- Job: close an 80 mm water pipe at 16 bar from either side, and leave it as open as possible after a quarter turn.
- Sizes are from the middle of the valve, y along the pipe and z up the stem.
- Rubber seat: 40 mm radius over y = ±14 mm, 8 mm thick. Round the stem it has flats at z = ±38 mm, 10 mm thick. It needs 10 to 15% squeeze.
- Stem, passed in from above: 17.95 mm round down to z = −9; then 16.5 mm round with four flats, 13.85 mm across, to z = −37; then 13.95 mm round.
- Turning takes an estimated 30 N m. If debris jams the disc, the actuator can apply 121 N m.
- Water up to 100 °C, 50,000 cycles.
- The complete powered valve may cost 220 euros to build, at 3,000 a year.

Shut, the disc carries 1.6 × π × 40² = 8.0 kN. Ductile iron takes that at a low price, and nickel plating protects it from the water; stainless would cost more. It is sand cast, then its sphere is turned.

The sphere is 41 mm in radius, which squeezes the seat by 1 mm, or 12.5%. The hubs end flat at z = ±39 mm and press 1 mm into the liner's flats. The plate thins from 10.5 mm at the hub, where it bends most, to about 5.4 mm at the rim for the flow.

A 14 mm square in the lower hub takes the torque, so no pin has to cross the wet hub. The disc can also slide a little on the stem and centre itself between the flats. The bore above the square is 18 mm. The square's rounded corners measure 17.7 mm across, so the broach passes. Jammed at 121 N m, the hub may come near yield; to be tested.

The model, in OpenSCAD:

```openscad
// Disc.

$fn = 180;
eps = 0.01;

SIDES = [1, -1];

FLANGE_D = 200;
SQUARE = 14;
SEAT_R = 40;
LINER_FLAT = 38;
SQUEEZE = 1;
DISC_R = SEAT_R + SQUEEZE;
DISC_END = LINER_FLAT + SQUEEZE;
DISC_RIM = 4.5;
DISC_MIDDLE = 11;
HUB_D = 24;
COLLAR_D = 28;
COLLAR_Z = 31;
HUB_FILLET = 1.5;
MARK_X = 26;
MARK_PAD = [9, 13];
MARK_Y = 5;
MARK_CORNER = 1.5;
MARK_TAPER = 5;
STEM_D = 18;
DRIVE_CORNER = 2.5;
DRIVE_Z = [-37, -9];
BORE_END = DRIVE_Z[1] - 1.5;  // wider than the square below it, so that the broach passes

function both_ways(half) = concat(
    half,
    [for (i = [len(half) - 1 : -1 : 0]) [half[i][0], -half[i][1]]]
);

// Half section of the lens, its faces arched from the middle to the rim
module lens_profile() {
    reach = DISC_R + 3;
    drop = (DISC_MIDDLE - DISC_RIM) / 2;
    arc_r = (reach * reach + drop * drop) / (2 * drop);
    steps = 16;
    face = [for (i = [steps : -1 : 0])
        let (x = reach * i / steps)
        [x, DISC_MIDDLE / 2 - arc_r + sqrt(arc_r * arc_r - x * x)]];
    intersection() {
        polygon(both_ways(face));
        circle(DISC_R);
    }
}

// Half section of the hub and its collars, ending on the sphere
module hub_profile() {
    intersection() {
        offset(r = HUB_FILLET, $fn = 48)
            offset(delta = -HUB_FILLET)
                offset(r = -HUB_FILLET, $fn = 48)
                    offset(delta = HUB_FILLET)
                        polygon(both_ways([
                            [HUB_D / 2, COLLAR_Z - 2],
                            [COLLAR_D / 2, COLLAR_Z],
                            [COLLAR_D / 2, DISC_R + 4],
                            [-COLLAR_D / 2, DISC_R + 4]
                        ]));
        circle(DISC_R);
        translate([0, -DISC_R - 1])
            square([DISC_R + 1, 2 * DISC_R + 2]);
    }
}

module mark_pad() {
    hull()
        for (x = SIDES, y = SIDES)
            translate([
                x * ((MARK_PAD[0] + 1) / 2 - MARK_CORNER),
                y * ((MARK_PAD[1] + 1) / 2 - MARK_CORNER),
                0
            ])
                cylinder(
                    h = MARK_Y,
                    r1 = MARK_CORNER,
                    r2 = MARK_CORNER - MARK_Y * tan(MARK_TAPER),
                    $fn = 48
                );
}

module disc_casting() {
    intersection() {
        union() {
            rotate([90, 0, 0])
                rotate_extrude()
                    lens_profile();
            rotate_extrude()
                hub_profile();
            for (s = SIDES, x = SIDES)  // pads for the foundry's marks
                translate([x * MARK_X, 0, 0])
                    rotate([-90 * s, 0, 0])
                        mark_pad();
        }
        cube([FLANGE_D, FLANGE_D, 2 * DISC_END], center = true);
    }
}

difference() {
    disc_casting();
    translate([0, 0, BORE_END])
        cylinder(d = STEM_D, h = DISC_END - BORE_END + eps);
    // driving square
    translate([0, 0, -DISC_END - eps])
        linear_extrude(DISC_END + eps)
            offset(r = DRIVE_CORNER, $fn = 96)
                square(SQUARE - 2 * DRIVE_CORNER, center = true);
}
```
